The shoulder of a teleoperation master ends in a moulded bell, open at the bottom. This part closes the bell and carries the shaft on which the upper arm twists. Heights are measured from the bell's mouth, up into it.

- The bell's bore is 51.8 at the mouth. Four bosses for 2.5 mm thread-forming screws end at height 28, on a radius of 20.
- Three ribs on the bell's wall, 90° apart and midway between the bosses, reach in to radius 23.2. Their lower ends are wedges, 1.3 wide at the mouth and 2 at height 6.
- The shaft's flange, 28 across and 2.5 thick with a lobe to one side, lies flush with the mouth. It has a 15 mm spigot 2 long and four M3 screws on a 22 circle.
- Leads pass through the shaft.
- The arm turns ±154°. Its housing has a stop lug between radii 15.5 and 26, half angle 15°, starting 0.5 below the mouth. The housing's web lies 3.5 below the mouth, and the inside of its rim is at radius 24.9.
- Loads: 7.4 N m of twist, 11.6 N m of bending.
- 400 a year.

Twist and bending take separate paths. Three notched blocks, 6 mm high, seat on the bell's wedges and take the twist: 7.4 / (3 x 0.0244) = about 100 N each. The four screws take the bending: about 11.6 / (2 x 0.0283) = 205 N on each of two when the arm is pushed square to their pattern, and 11.6 / 0.04 = 290 N on one when it is pushed towards a corner.

The bell's bosses are 28 mm up, so the screws stand in four tall columns with 1.5 mm under each head. Walls 1 mm thick join the columns into a box, and 3 mm ribs run from them to the shaft's screws. The disc itself can then be 1.5 mm thin.

The flange lies in a matching recess, whose lobe sets its angle, over M3 inserts and a 15.2 mm hole for spigot and leads. Below the mouth stands a tooth 3 mm high with a half angle of 11°. With the lug's 15° it stops the arm at 180 - 26 = 154° each way.

Deep wells, thin walls and recesses on both faces suit powder printing in PA12, without tooling.

The model, in CadQuery:

```python
"""Shoulder floor. z points up from the shoulder's axis, so the bell's mouth is at z = -79. J3 is the joint on which the arm twists; its frame starts at the floor of the flange's recess, z down."""

import math
import cadquery as cq

GAP = 0.5  # between links that move past each other
WALL = 1.5  # the disc's thickness
DRAFT = 1
PRINTED_CLEAR = {2: 2.4, 2.5: 3}
COUNTERBORE = {2: 4.2, 2.5: 5.4, 3: 6.4}
INSERT_HOLE_DEEP = 7.5
SEAT = 1.5
TWIST_D = 15
TWIST_FLANGE_T = 2.5
TWIST_FLANGE_D = 28
TWIST_BOLT_R = 11
TWIST_PIN_R = 16
TWIST_LOBE_R = 3.5
TWIST_SEAT = 6
TOOTH_IN, TOOTH_OUT, TOOTH_HALF = 15.5, 24.2, 11  # the tooth that stops the arm: radii, half angle
RING_D = 55
KNUCKLE_LOW, NECK = 79, -22
FLOOR_R, FLOOR_PLAY, FLOOR_SCREW_R, FLOOR_BOSS = 25.65, 0.25, 20, -51
FLOOR_RIB, FLOOR_BOX_T = (3, 13), 1  # thick, high; the walls between the wells
KEY_ANGLES, KEY_IN, KEY_TIP, KEY_WIDE, KEY_LONG, FORK_HALF = (90, 180, 270), 23.2, 1.3, 2, 6, 12  # ribs in the bell that wedge in the floor and take J3's torque
ARM_WELL_D = 8
J3 = cq.Plane(origin=(0, 0, TWIST_FLANGE_T - KNUCKLE_LOW), xDir=(1, 0, 0), normal=(0, 0, -1))


def polar(radius, degrees):
    return radius * math.cos(math.radians(degrees)), radius * math.sin(math.radians(degrees))


TWIST_BOLTS = [polar(TWIST_BOLT_R, 45 + 90 * k) for k in range(4)]
FLOOR_SCREWS = [polar(FLOOR_SCREW_R, 45 + 90 * k) for k in range(4)]


def rounds(d, z0, z1, spots=((0, 0),), on="XY"):
    """Bosses or holes from z0 to z1 in a frame."""
    return cq.Workplane(on).workplane(offset=z0).pushPoints(spots).circle(d / 2).extrude(z1 - z0)


def drafted(d, height):
    return d + 2 * height * math.tan(math.radians(DRAFT))


def sector(inner, outer, middle, half, z0, z1, on="XY"):
    """Part of a ring from z0 to z1: half an angle to each side of the middle."""
    return (
        cq.Workplane(on)
        .workplane(offset=z0)
        .moveTo(*polar(inner, middle - half))
        .lineTo(*polar(outer, middle - half))
        .threePointArc(polar(outer, middle), polar(outer, middle + half))
        .lineTo(*polar(inner, middle + half))
        .threePointArc(polar(inner, middle), polar(inner, middle - half))
        .close()
        .extrude(z1 - z0)
    )


def twist_flange(more, z0, z1, on):
    """A disc drawn out to a lobe, which clocks the shaft; larger all round by more."""
    lean = math.degrees(math.acos((TWIST_FLANGE_D / 2 - TWIST_LOBE_R) / TWIST_PIN_R))
    disc, lobe = TWIST_FLANGE_D / 2 + more, TWIST_LOBE_R + more
    (x0, y0), (x1, y1) = polar(disc, 180 - lean), polar(lobe, 180 - lean)
    return (
        cq.Workplane(on)
        .workplane(offset=z0)
        .moveTo(x0, -y0)
        .threePointArc((disc, 0), (x0, y0))
        .lineTo(x1 - TWIST_PIN_R, y1)
        .threePointArc((-TWIST_PIN_R - lobe, 0), (x1 - TWIST_PIN_R, -y1))
        .close()
        .extrude(z1 - z0)
    )


def twist_mount(body, frame):
    """The twist shaft's recess, the holes for its spigot and the inserts, and the tooth that stops the joint."""
    return (
        body.union(twist_flange(1.8, -1.8, TWIST_FLANGE_T, frame))
        .union(sector(TWIST_BOLT_R, TOOTH_OUT + 0.8, 0, TOOTH_HALF + 6, -1, TWIST_FLANGE_T, frame))
        .union(sector(TOOTH_IN, TOOTH_OUT, 0, TOOTH_HALF, TWIST_FLANGE_T, TWIST_SEAT - GAP, frame))
        .union(rounds(TWIST_D + 4, -INSERT_HOLE_DEEP, 0, on=frame))
        .union(rounds(7.5, -INSERT_HOLE_DEEP, 0, TWIST_BOLTS, frame))
        .cut(twist_flange(0.25, 0, TWIST_FLANGE_T, frame))
        .cut(rounds(TWIST_D + 0.2, -INSERT_HOLE_DEEP, 0, on=frame))
        .cut(rounds(4, -INSERT_HOLE_DEEP, 0, TWIST_BOLTS, frame))
    )


def spokes(thick, high, inner, outer, on):
    """Four ribs in line with a twist flange's screws."""
    return (
        cq.Workplane(on)
        .polarArray((inner + outer) / 2, 45, 360, 4)
        .rect(outer - inner, thick)
        .extrude(-high)
    )


def floor_keys(play=0):
    """Three ribs up the bell's wall, each ending in a wedge."""
    high, inside = KNUCKLE_LOW + NECK - 6, 2 * (KEY_IN - play)
    half = [(KEY_TIP / 2, 0), (KEY_WIDE / 2, KEY_LONG), (KEY_WIDE / 2 + high * math.tan(math.radians(DRAFT / 2)), high)]
    key = (
        cq.Workplane("YZ")
        .workplane(offset=KEY_IN - 2)
        .polyline(half + [(-y, z) for y, z in half[::-1]])
        .close()
        .extrude(RING_D / 2 - KEY_IN + 2)
        .cut(cq.Workplane(obj=cq.Solid.makeCone(inside / 2, drafted(inside, -high) / 2, high)))
        .translate((0, 0, -KNUCKLE_LOW))
    )
    return [key.rotate((0, 0, 0), (0, 0, 1), angle) for angle in KEY_ANGLES]


def make_shoulder_floor():
    """Closes the bell and carries J3's shaft."""
    box = 2 * FLOOR_SCREWS[0][0]
    floor = (
        rounds(2 * FLOOR_R, -KNUCKLE_LOW, WALL - KNUCKLE_LOW)
        .union(rounds(ARM_WELL_D - 0.4, -KNUCKLE_LOW, FLOOR_BOSS, FLOOR_SCREWS))
        .union(
            cq.Workplane("XY")
            .workplane(offset=-KNUCKLE_LOW)
            .rect(box + FLOOR_BOX_T, box + FLOOR_BOX_T)
            .rect(box - FLOOR_BOX_T, box - FLOOR_BOX_T)
            .extrude(KNUCKLE_LOW + FLOOR_BOSS - 8)
        )
    )
    for angle in KEY_ANGLES:
        floor = floor.union(sector(box / 2, FLOOR_R - 0.1, angle, FORK_HALF, -KNUCKLE_LOW, KEY_LONG - KNUCKLE_LOW))
    floor = floor.union(spokes(*FLOOR_RIB, TWIST_BOLT_R + 2.5, FLOOR_SCREW_R, J3))
    floor = twist_mount(floor, J3)
    for key in floor_keys(FLOOR_PLAY):
        floor = floor.cut(key)
    return (
        floor.cut(rounds(COUNTERBORE[2.5], -KNUCKLE_LOW, FLOOR_BOSS - SEAT, FLOOR_SCREWS))
        .cut(rounds(PRINTED_CLEAR[2.5], -KNUCKLE_LOW, FLOOR_BOSS, FLOOR_SCREWS))
    )


result = make_shoulder_floor()
```
